Ten sockets travel to the job on this rail, each on its own sliding clip. Two lie in each tray: 100,000 a year. Datum: the middle of the rail's underside, x toward the latch, rail locked.

Tray:
- Peg at x = 151.8: head 10 mm across, from z = 2.75 to 6, on a neck 3 wide and 10 long.
- Lips reach in to 10.8 mm from the centreline, from z = 2.75 up: one pair at x = −1 to 7, top at 5.5; another from x = −162 outward, top at 4.8.
- Beside the rail stand the end lips' posts, 12.1 mm from the centreline, and low ribs at x = −10 and 16, 12.55 mm from it.
- Latch face at x = 165.5. To come free, the rail slides 6 mm toward +x, then lifts.

Clips, 13 mm long:
- Hooks 23.2 apart grip a flange from above and hang 2.2 below its underside.
- Round teeth, 0.9 radius, stand 24.1 apart; each may spread 0.25 to click along, in steps of 2 mm or less.
- No clip may run off.

The loaded rail weighs 1.5 kg and may be held by one end.

Clips need a flange to grip and the tray needs one to hold down, so the section is two flanges on a 1.8 mm web. Held by either end, it carries up to 15 × 165 = 2,500 N·mm, under 12 MPa in ABS even where the peg's opening weakens it. The upper flange's underside is at 8.6 mm, so clip legs pass 0.9 mm over the tallest lips.

Ridges 1.27 mm apart run up the flange edges, 24.6 mm over the crests and 0.4 deep. A tooth lies free in a valley and rises 0.25 mm to leave it. A rib under each end of the upper flange stops the clips.

For the peg there is a keyhole, 10.5 mm wide, then a 3.5 mm slot with a flared, ramped mouth. Notches in the lower flange clear the middle lips after the 6 mm slide.

Extrusion can't make cross ridges or a keyhole. I injection mould it, opening across the rail, with one slide for the keyhole.

The model, in FreeCAD:

```python
"""Rail."""

import FreeCAD as App
import Part
from FreeCAD import Vector
from math import hypot, radians, tan

DRAFT, SHUT_DRAFT = 1, 3  # the second where steel shuts on steel
PLAY = 0.25  # between moulded faces that slide
SLOT = 1.1  # by which the notches stand clear of the middle lips, at each end
RAMP_L, RAMP_H = 2.5, 1.8  # the lead-ins that draw a rail down against its latch
RAIL_L, RAIL_W, RAIL_H = 330, 23.7, 12  # without the nose and the ridges
CROWN, RAIL_EDGE_R = 1.1, 0.8
NOSE, NOSE_R, NOSE_WALL, TOE = 2, 2.5, 1, 1.5  # the nose bulges, and slopes out to a toe
GROOVE_Z0, GROOVE_Z1, GROOVE_R, WAIST = 2.5, 8.6, 1, 19
WEB, WEB_R, KEY_WALL = 1.8, 0.5, 2
RIDGES, RIDGE_PITCH, RIDGE_DEPTH, RIDGE_W = 253, 1.27, 0.4, 24.6  # the width is over the crests
KEY_X, KEY_W, KEY_R = 140.5, 13, 2.5  # the keyhole: where its wide end starts, the width of the well above, the corners
FLARE, FLARE_L = 1.8, 3.5  # each side of its slot's mouth
STROKE = 6  # from locked to free
STOP_X, STOP_L, STOP_H, STOP_DROP = 163, 1.5, 2.8, 0.5  # a rib under each end of the upper flange keeps the clips on
PAN_L = 360
TRAY_L = 378
RAIL_X = -3
CATCH_Y = 10.8
CENTRE_L = 8
PEG_D = 10
PEG_NECK = 3
SLOPE = tan(radians(DRAFT))
SIDE_Y = RIDGE_W / 2 + PLAY  # what stands beside a rail begins here
KEY_L = PLAY + STROKE + PEG_D


def mirrored(shape):
    """The same shape on the other side of the rail."""
    return shape.mirror(Vector(0, 0, 0), Vector(0, 1, 0))


def drafted(x0, x1, z0, z1, y0, y1, draft):
    """A block that has its full section at y0 and narrows towards y1."""
    inset = (y1 - y0) * tan(radians(draft))
    return Part.makeWedge(
        x0, y0, z0, z0 + inset, x0 + inset,
        x1, y1, z1, z1 - inset, x1 - inset,
    )


def channel(x0, x1, y, radius):
    """A channel from the rail's side in to y, with its two long inner edges rounded."""
    block = drafted(x0, x1, GROOVE_Z0, GROOVE_Z1, -SIDE_Y, y, DRAFT)
    edges = [
        e for e in block.Edges
        if all(abs(v.Y - y) < 1e-6 for v in e.Vertexes)
        and abs(e.Vertexes[0].Z - e.Vertexes[1].Z) < 1e-6
    ]
    return block.makeFillet(radius, edges)


def grooves():
    """A groove along each side of the rail, cored to the web but for the nose and the keyhole's boss."""
    groove = channel(-TRAY_L / 2, TRAY_L / 2, -WAIST / 2, GROOVE_R)
    for x0, x1 in ((NOSE_WALL - RAIL_L / 2, KEY_X - KEY_WALL), (KEY_X + KEY_L + KEY_WALL, PAN_L / 2)):
        groove = groove.fuse(channel(x0, x1, -WEB / 2, WEB_R))
    groove = groove.removeSplitter()
    return groove.fuse(mirrored(groove))


def pocket(length, width, height):
    """A block with rounded corners, from KEY_X on; it runs up or down from GROOVE_Z0 and is wider at the top."""
    sections = []
    for z, radius in ((GROOVE_Z0, KEY_R), (GROOVE_Z0 + height, KEY_R + height * SLOPE)):
        core = Part.makePlane(length - 2 * KEY_R, width - 2 * KEY_R, Vector(KEY_X + KEY_R, KEY_R - width / 2, z))
        sections.append(core.makeOffset2D(radius).Wires[0])
    return Part.makeLoft(sections, True, True)


def keyhole():
    """A well for the peg's head; under it a wide opening that runs on as a slot for the neck, with a flared and ramped mouth."""
    wide = PEG_D + 2 * PLAY
    opening = pocket(KEY_L, wide, -GROOVE_Z0)
    ledge = Part.Face(Part.makePolygon([  # the ledge that goes under the head
        Vector(KEY_X + wide + x, -KEY_W, z)
        for x, z in (
            (0, 0), (KEY_L, 0), (KEY_L, GROOVE_Z0), (RAMP_L, GROOVE_Z0), (0, GROOVE_Z0 - RAMP_H), (0, 0),
        )
    ])).extrude(Vector(0, 2 * KEY_W, 0))
    end, half = KEY_L + GROOVE_Z0 * SLOPE, PEG_NECK / 2 + PLAY
    slot = drafted(KEY_X + PEG_D, KEY_X + end, -half, half, -GROOVE_Z0, 0, DRAFT)
    slot = slot.rotated(Vector(0, 0, 0), Vector(1, 0, 0), -90)
    flare = Part.Face(Part.makePolygon([  # its sides run on into the slot
        Vector(KEY_X + x, y, GROOVE_Z0)
        for x, y in (
            (PEG_D, 0),
            (PEG_D + 1.5 * FLARE_L, 0),
            (PEG_D + 1.5 * FLARE_L, half - FLARE / 2),
            (PEG_D, half + FLARE),
            (PEG_D, 0),
        )
    ])).extrude(Vector(0, -GROOVE_Z0 * SLOPE * hypot(1, FLARE / FLARE_L), -GROOVE_Z0))
    well = pocket(KEY_L + PLAY, KEY_W, 2 * RAIL_H)
    return opening.cut(ledge).fuse(slot).fuse(flare).fuse(mirrored(flare)).fuse(well).removeSplitter()


edge, toe = RAIL_W / 2, -RAIL_L / 2 - NOSE - TOE
eave, heel = RAIL_H - CROWN, SIDE_Y * SLOPE

nose = Part.Arc(Vector(toe + NOSE, edge, 0), Vector(toe, 0, 0), Vector(toe + NOSE, -edge, 0)).toShape()
sides = Part.makePolygon([
    Vector(toe + NOSE, -edge, 0),
    Vector(RAIL_L, -edge, 0),
    Vector(RAIL_L, edge, 0),
    Vector(toe + NOSE, edge, 0),
])
blank = Part.Face(Part.Wire([nose] + sides.Edges)).extrude(Vector(0, 0, RAIL_H))
blank = blank.makeFillet(NOSE_R, [e for e in blank.Edges if e.BoundBox.XMax < 0 and e.BoundBox.ZLength > 1])
plan = Part.Face(min(blank.Faces, key=lambda f: f.CenterOfMass.z).OuterWire)
rail = plan.extrude(Vector(2 * TOE, 0, 2 * RAIL_H))

# crown above, draft below
crown = Part.Arc(
    Vector(-RAIL_L, -SIDE_Y, eave), Vector(-RAIL_L, 0, RAIL_H), Vector(-RAIL_L, SIDE_Y, eave)
).toShape()
below = Part.makePolygon([
    Vector(-RAIL_L, SIDE_Y, eave),
    Vector(-RAIL_L, SIDE_Y, heel),
    Vector(-RAIL_L, 0, 0),
    Vector(-RAIL_L, -SIDE_Y, heel),
    Vector(-RAIL_L, -SIDE_Y, eave),
])
section = Part.Face(Part.Wire([crown] + below.Edges)).extrude(Vector(2 * RAIL_L, 0, 0))
tail = Part.Face(Part.makePolygon([  # the end that the latch bears on
    Vector(x, y, -2 * RAIL_H)
    for x, y in (
        (-RAIL_L, -SIDE_Y),
        (RAIL_L / 2 - heel, -SIDE_Y),
        (RAIL_L / 2, 0),
        (RAIL_L / 2 - heel, SIDE_Y),
        (-RAIL_L, SIDE_Y),
        (-RAIL_L, -SIDE_Y),
    )
])).extrude(Vector(0, 0, 4 * RAIL_H))
rail = rail.common(section).common(tail)
top = max(rail.Faces, key=lambda f: f.CenterOfMass.z)
rail = rail.makeFillet(RAIL_EDGE_R, top.Edges)

# ridges on both flanges
zigzag = [(k * RIDGE_PITCH / 2, RIDGE_W / 2 - RIDGE_DEPTH * (k % 2)) for k in range(RIDGES, -RIDGES - 1, -1)]
zigzag += [(zigzag[-1][0], WAIST / 2), (zigzag[0][0], WAIST / 2), zigzag[0]]
ridges = Part.Face(Part.makePolygon([Vector(x, y, 2 * heel) for x, y in zigzag]))
ridges = ridges.extrude(Vector(0, 0, eave - 2 * heel))
rail = rail.fuse(ridges).fuse(mirrored(ridges))
rail = rail.cut(grooves()).cut(keyhole())

# the clips' end stops
stop_z = GROOVE_Z1 - STOP_DROP
for x in (-STOP_X - STOP_L, STOP_X):
    stop = drafted(x, x + STOP_L, stop_z - STOP_H / 2, stop_z + STOP_H / 2, 0, SIDE_Y, DRAFT / 2)
    rail = rail.fuse(stop).fuse(mirrored(stop))

# a notch that clears the centre lip at the end of the stroke
notch_x, notch_l = -RAIL_X - STROKE, CENTRE_L + 2 * SLOT
notch = drafted(
    notch_x - notch_l / 2, notch_x + notch_l / 2,
    -GROOVE_Z1 / 2, GROOVE_Z1 / 2,
    -SIDE_Y, PLAY - CATCH_Y,
    SHUT_DRAFT,
)
rail = rail.cut(notch).cut(mirrored(notch))

result = rail.removeSplitter()
Part.show(result)
```
